A door carries a loose glass plate that seals a vacuum chamber. Two rails, along the plate's top and bottom edges, hold the glass without metal touching it. Datum: the glass's edge and its middle plane.

- Glass: 480 long, 12.7 thick.
- A soft lining wraps the edge: 16 thick over both faces, 1.65 under the edge, 12 high in all.
- The chamber's gasket bears on the glass from 20 inward of the edge, and the rail must stay off it.
- A guide lug, 12 wide and 10 thick, is joined to the rail's back at mid-length. Spring force comes in on the lug, 16 outside the glass's edge: up to 70 N square to the glass.
- Up to 250 °C, with vapours when the door opens; no paint.
- Number needed: 600 a year.

A U-channel is what glaziers use for such an edge, and it can be bought. The rail is 304 glazing channel, 18 × 14 with a 1 mm wall, sawn to length; there is no tool and no bending. Its inside is 16 wide, which just takes the lining.

With 14 of height, less the wall and the lining's floor, it covers 11.35 mm of the glass. The gasket begins at 20, so more than 8 mm stays clear. It is 484 long and covers the plate's corners by 2 at each end.

The spring force enters at the middle and spreads to both sides: 35 N × 120 mm on 263 mm³ makes 16 MPa. It also acts 21 mm outside the middle of the lining's grip on the glass, and so twists the rail: at most 35 N × 21 mm to each side, on 14.7 mm³ (44 mm of wall, 1 thick, over 3), makes 50 MPa of shear. Together they count as 88 MPa, and 304 yields at about 120 MPa at 250 °C, so thin wall is enough. Stainless steel bears the heat without paint and can be welded to its lug.

The model, in CadQuery:

```python
"""Glass rail. z = 0 is its back, 2.65 outside the glass's edge, and z runs toward the glass; y = 0 is the glass's middle plane."""

import cadquery as cq

SHEET = 1
CHANNEL_L, CHANNEL_W, CHANNEL_H = 484, 18, 14

result = (
    cq.Workplane("XY")
    .box(CHANNEL_L, CHANNEL_W, CHANNEL_H, centered=(True, True, False))
    .cut(
        cq.Workplane("XY", origin=(0, 0, SHEET))
        .box(CHANNEL_L, CHANNEL_W - 2 * SHEET, CHANNEL_H - SHEET, centered=(True, True, False))
    )
)
```
